A hired-out bench machine needs a cover for one side of its head, which will be knocked in vans and wiped with solvent. It lies flat on a 9.5 mm frame plate that has four M4 threads. From the lower rear thread, the others lie 135 mm forward and 211 mm up. The front panel's face stands 167.5 mm forward of that datum; from 32 mm up it slopes back 13 mm to the head's underside, 8 mm below the datum. The top cover begins 222 mm up, but its nose, which starts 170 mm forward, hangs down to 139 mm up. The column's cover begins 41 mm to the rear. The cover should hide the front panel's edge, leave no screw head standing out, and come off without a lever once unscrewed. 230 V heater leads run behind it, so it must take an earth from the frame. 200 a year.

Thin folded sheet would dent, so I mill this cover from 12.7 mm aluminium plate and powder coat it. A solid plate of this size would weigh about 1.5 kg. Two pockets in the back, 8.5 mm deep with a rib between them, leave a 4.2 mm wall and bring it down to about 0.85 kg.

The outline is 202 × 228 mm, with the lower front corner cut to follow the sloping panel. It stands 0.5 mm in front of that panel and so hides its edge. It stops 2 mm short of the top cover, both above and at the nose.

The screws sit in recesses 9.5 mm across and 8.5 mm deep, so their heads lie well below the surface. The floors of these recesses are masked from the powder coat: there the heads bear on bare metal, and the screws earth the cover to the frame. At the rear, a notch 12 mm deep widens the 7 mm gap to the column's cover to 19 mm, and fingers can reach the edge to pull. The outer edges are chamfered 1 mm.

The part in build123d (millimetres):

```python
"""Near head side. x runs to the rear and z up; the lower rear thread is at x = -41, z = 242."""

import math
from dataclasses import dataclass
from functools import cache
from build123d import *

TO_FAR = (0, 1, 0)
ON, UNDER = (Align.CENTER, Align.CENTER, Align.MIN), (Align.CENTER, Align.CENTER, Align.MAX)
CLEARANCE = {2.5: 2.9, 3: 3.4, 4: 4.5, 5: 5.5, 6: 6.6, 8: 9}
POINT = math.tan(math.radians(20))  # height of a 140 degree drill point, for each mm of radius
LEAD_IN = 0.5  # chamfer at the mouth of every reamed or bored hole


@dataclass(frozen=True)
class Holes:
    """Like holes: their mouths, the way they go in, and their size."""
    name: str
    spots: list
    into: tuple
    d: float
    depth: float
    kind: str = "drilled"  # or tapped, reamed, bored, flat
    blind: bool = False
    sink: tuple = (0, 0)  # counterbore, diameter and depth
    pitch: float = 0
    run_on: float = 0  # how much further the first drill goes
    cone: float = 0  # diameter of a 90 degree countersink

    @property
    def pilot(self):
        return {"tapped": round(self.d - self.pitch + 0.01, 1), "reamed": round(self.d - 0.2, 1)}.get(self.kind, self.d)


def clear(name, spots, into, m, depth, sink=(0, 0)):
    return Holes(name, spots, into, CLEARANCE[m], depth, sink=sink)


def mouths(holes, down=0):
    """A place in each hole, with z pointing out of it."""
    return [Location(Plane(Vector(spot) + Vector(holes.into) * down, z_dir=-Vector(holes.into))) for spot in holes.spots]


def drill(*groups):
    """Cuts these holes in the part that is being built."""
    for holes in groups:
        with Locations(*mouths(holes)):
            Cylinder(holes.d / 2, holes.depth, align=UNDER, mode=Mode.SUBTRACT)
            if holes.sink[1]:
                Cylinder(holes.sink[0] / 2, holes.sink[1], align=UNDER, mode=Mode.SUBTRACT)
            if holes.cone:
                Cone(holes.d / 2, holes.cone / 2, (holes.cone - holes.d) / 2, align=UNDER, mode=Mode.SUBTRACT)
            if holes.kind in ("reamed", "bored"):
                Cone(holes.d / 2, holes.d / 2 + LEAD_IN, LEAD_IN, align=UNDER, mode=Mode.SUBTRACT)
        if holes.blind and holes.kind not in ("bored", "flat"):
            radius = holes.pilot / 2
            with Locations(*mouths(holes, holes.depth + holes.run_on)):
                Cone(0, radius, radius * POINT, align=UNDER, mode=Mode.SUBTRACT)
                if holes.run_on:
                    Cylinder(radius, holes.run_on, align=ON, mode=Mode.SUBTRACT)


def rect(u0, u1, v0, v1, radius=0):
    return [(u0, v0, radius), (u1, v0, radius), (u1, v1, radius), (u0, v1, radius)]


def outline(corners):
    """The face within these corners."""
    if sum(a[0] * b[1] - a[1] * b[0] for a, b in zip(corners, corners[1:] + corners[:1])) < 0:
        corners = corners[::-1]
    with BuildSketch() as shape:
        Polygon(*[corner[:2] for corner in corners], align=None)
        for u, v, *radius in corners:
            if any(radius):
                fillet(shape.vertices().sort_by_distance((u, v, 0))[0], radius[0])
    return shape.sketch


COVER_T = 12.7
HEAD_FRONT = -209
HEAD_BACK = -7
HEAD_BOTTOM = 234
BEVEL_Z = 274
SEAM_LOW = 462
BEVEL_X = 13
EDGE_BREAK = 1
COVER_WALL = 4.2
COVER_SINK = (9.5, COVER_T - COVER_WALL)
HEAD_SCREWS = [(x, z) for x in (-176, -41) for z in (242, 453)]
NOTCH_Z, NOTCH_LONG, NOTCH_SHORT, NOTCH_DEPTH = 347, 96, 56, 12


def cover_holes(spots):
    return clear("cover screws", [(x, -COVER_T, z) for x, z in spots], TO_FAR, 4, COVER_T, COVER_SINK)


HEAD_SIDE = [(HEAD_FRONT + BEVEL_X, HEAD_BOTTOM, 3), (HEAD_BACK, HEAD_BOTTOM, 2), (HEAD_BACK, NOTCH_Z - NOTCH_LONG / 2, 3),
             (HEAD_BACK - NOTCH_DEPTH, NOTCH_Z - NOTCH_SHORT / 2, 5), (HEAD_BACK - NOTCH_DEPTH, NOTCH_Z + NOTCH_SHORT / 2, 5),
             (HEAD_BACK, NOTCH_Z + NOTCH_LONG / 2, 3), (HEAD_BACK, SEAM_LOW, 2), (HEAD_FRONT, SEAM_LOW, 2), (HEAD_FRONT, BEVEL_Z, 10)]
HEAD_SIDE_POCKETS = [rect(-194, -112, 253, 442, 10), rect(-106, -26, 253, 442, 10)]  # a rib between them
HEAD_SIDE_HOLES = [cover_holes(HEAD_SCREWS)]


def cover_plate(corners, pockets, holes):
    """A near side cover: its inner face on y = 0, its edges broken, hollowed from behind."""
    with BuildPart() as cover:
        extrude(Plane.XZ * outline(corners), COVER_T)
        chamfer(cover.edges().group_by(Axis.Y)[0], EDGE_BREAK)
        for pocket in pockets:
            extrude(Plane.XZ * outline(pocket), COVER_T - COVER_WALL, mode=Mode.SUBTRACT)
        drill(*holes)
    return cover.part


@cache
def make_near_head_side():
    return cover_plate(HEAD_SIDE, HEAD_SIDE_POCKETS, HEAD_SIDE_HOLES)


result = make_near_head_side()
```
